Four rail guide blocks carry a 37 kg sliding arm, and need a common floor between two upright walls 156 mm apart. The blocks, 44 wide and 78 long, stand 50 mm to each side of the centre line and 120 mm to each side of mid-length; each has four M5 threads underneath, 32 mm across by 36 along, and one row must be held square to its direction of travel. One wall brings M8 screws at ±50 and ±150 mm from mid-length, with an 8 mm dowel at -125 and an 8 mm diamond pin at +125, the other M6 screws at ±50 and ±155, all at one height. With the arm right out, 200 N m tips it lengthwise; oil drips on the floor, and 120 are made a year.

The tipping moment puts 200 / 0.24 = 830 N on each pair of blocks, pulling one pair up and pressing the other down. That is little for a plate, so the edge screws set the thickness: 20 mm leaves 6 mm above and below an M8 thread.

I rout the shelf from 6061 plate, 156 × 330 mm, and leave a rib 5 mm high standing in the middle. One side of the rib is the wall that one row of blocks is pushed against. The other side stops 2 mm short of the second row, which then follows its own rail.

Plain 5.5 mm holes let the block screws come up from below. The reamed dowel holes set the shelf level along the wall. Two 4 mm holes are drilled in one end face. Both faces have their edges broken on the router.

The part in FreeCAD (millimetres):

```python
"""Saddle shelf. Origin on the centre line at mid-length, 26.5 above the floor that the blocks stand on; y runs along the travel."""

import math

import FreeCAD as App
import Part
from FreeCAD import Vector

RIGHT = Vector(1, 0, 0)
LEFT = Vector(-1, 0, 0)
BACK = Vector(0, 1, 0)
DOWN = Vector(0, 0, -1)


def both(size):
    return -size, size


def span(middle, size):
    return middle - size / 2, middle + size / 2


def grid(*axes):
    xs, ys, zs = (a if isinstance(a, (list, tuple)) else [a] for a in axes)
    return [Vector(x, y, z) for x in xs for y in ys for z in zs]


PITCH = {3: 0.5, 4: 0.7, 5: 0.8, 6: 1, 8: 1.25, 10: 1.5, 20: 2.5}
CLEAR = {3: 3.4, 4: 4.5, 5: 5.5, 6: 6.6, 8: 9, 10: 11}
LEAD_IN = 0.5


class Screws:
    """A set of like screws. at: points on the tapped face; way: toward the heads; grip: what they clamp; sunk: counterbore."""

    def __init__(self, d, length, at, way, grip, sunk=0):
        self.d = d
        self.length = length
        self.at = at
        self.way = way
        self.grip = grip
        self.sunk = sunk


class Dowels:
    """A set of like dowels (ISO 2338 m6 in H7), half in each piece. at: points on the joint face; way: out of the piece that they are pressed into."""

    def __init__(self, d, length, at, way):
        self.d = d
        self.length = length
        self.at = at
        self.way = way

    @property
    def depth(self):
        return self.length / 2 + 1.5


class Guide:
    """Profile rail with square blocks (HGR / HGH..CA)"""

    def __init__(self, block_w, height, block_holes, shoulder):
        self.block_w = block_w
        self.height = height
        self.block_holes = block_holes  # along, across, thread, depth
        self.shoulder = shoulder  # height of the datum wall that the rail is pushed against


REACH_GUIDE = Guide(44, 30, (36, 32, 5, 6), 3.5)  # size 20
SEAT_SPARE = 2
BLOCK_SHOULDER = 5
SADDLE_IN = 78
SADDLE_L = 330
BACK_T = 15
OUTER_T = 12
SHELF_T = 20
SHELF_TOP = REACH_GUIDE.shoulder - REACH_GUIDE.height
SHELF_MID = SHELF_TOP - SHELF_T / 2
SHELF_SCREWS = Screws(8, 25, grid(SADDLE_IN, [-150, -50, 50, 150], SHELF_MID), RIGHT, BACK_T, 8.5)
SHELF_DOWELS = Dowels(8, 20, grid(SADDLE_IN, both(125), SHELF_MID), LEFT)
SHELF_HOLES, SHELF_HOLE = grid(both(40), -SADDLE_L / 2, SHELF_MID), (4, 8)
OUTER_SCREWS = Screws(6, 25, grid(-SADDLE_IN, [-155, -50, 50, 155], SHELF_MID), LEFT, OUTER_T)
REACH_RAIL_X, REACH_BLOCK_Y = 50, 120
along, across, thread, _ = REACH_GUIDE.block_holes
REACH_BLOCK_SCREWS = Screws(
    thread,
    25,
    grid(
        [x for rail in both(REACH_RAIL_X) for x in span(rail, across)],
        [y for block in both(REACH_BLOCK_Y) for y in span(block, along)],
        SHELF_TOP,
    ),
    DOWN,
    SHELF_T,
)


def slab(xs, ys, zs):
    size = [max(a) - min(a) for a in (xs, ys, zs)]
    return Part.makeBox(*size, Vector(min(xs), min(ys), min(zs)))


def holes(points, way, d, depth):
    return [Part.makeCylinder(d / 2, depth, p, way) for p in points]


def seats(points, way, d, depth):
    """Reamed or bored holes with a lead-in."""
    lead_ins = [Part.makeCone(d / 2 + LEAD_IN, d / 2, LEAD_IN, p, way) for p in points]
    return holes(points, way, d, depth) + lead_ins


def clearance(s):
    return holes(s.at, s.way, CLEAR[s.d], s.grip)


def tapped(s):
    """Threads at their major diameter; blind ones run four pitches past the screw's tip."""
    return holes(s.at, s.way * -1, s.d, math.ceil(s.length - s.grip + s.sunk + 4 * PITCH[s.d]))


def located(s):
    """Reamed holes in the piece that is set on the dowels."""
    return seats(s.at, s.way, s.d, s.depth)


rib = REACH_RAIL_X - REACH_GUIDE.block_w / 2

shelf = slab(both(SADDLE_IN), span(0, SADDLE_L), (SHELF_TOP - SHELF_T, SHELF_TOP))
shoulder = slab((SEAT_SPARE - rib, rib), span(0, SADDLE_L), (SHELF_TOP, SHELF_TOP + BLOCK_SHOULDER))  # its +x side is the datum of the blocks at x = +50
body = shelf.fuse(shoulder).removeSplitter()

cutters = clearance(REACH_BLOCK_SCREWS)
cutters += holes(SHELF_HOLES, BACK, *SHELF_HOLE)
cutters += tapped(SHELF_SCREWS) + tapped(OUTER_SCREWS)
cutters += located(SHELF_DOWELS)

result = body.cut(cutters).removeSplitter()
Part.show(result)
```
